The electronics of a spraying drone sit between two level plates, 44 mm apart, and the front of that space needs a closure against spray drift, dust and sun; 400 a year are wanted. Measured from the middle of the opening, both 2 mm plates have round-ended slots, 14.6 x 2.3 mm, centred 32 mm to left and right, and the metal blocks at either end leave 98.1 mm between them at the narrowest; the closure carries no load, and is trapped when the top plate goes on.

With no load to carry, this can be a flat sheet that the plates hold by themselves. ASA stands strong sun, and 2 mm sheet enters the 2.3 mm slots freely. One laser cut gives the whole outline, so there is no tool to pay for.

The panel is 97.6 mm long, which leaves about a quarter of a millimetre at each end. It is 43.8 mm high, so the plates close on their own spacers and never squeeze the plastic.

Two tabs on each long edge drop into the slots. They are 12 mm wide, to fit the slots' straight part of 12.3 mm between the round ends. They stand out 1.8 mm, so they stay below the outer faces of the 2 mm plates. The panel is symmetrical and can't be fitted wrongly.

The model, in CadQuery:

```python
"""End wall, drawn lying flat: x runs left and right from the middle of the opening, y runs up from the lower plate."""

import cadquery as cq

HUB_GAP = 44
WALL_T = 2
WALL_PLAY = 0.2
END_WALL_L = 97.6
TAB_W = 12
TAB_H = 1.8
END_TAB_X = 32


def wall(length, tabs):
    height = HUB_GAP - WALL_PLAY
    body = cq.Workplane("XY").center(0, height / 2).rect(length, height).extrude(WALL_T)
    tab_strips = (
        cq.Workplane("XY")
        .pushPoints([(x, height / 2) for x in tabs])
        .rect(TAB_W, height + 2 * TAB_H)
        .extrude(WALL_T)
    )
    return body.union(tab_strips)


result = wall(END_WALL_L, (-END_TAB_X, END_TAB_X))
```
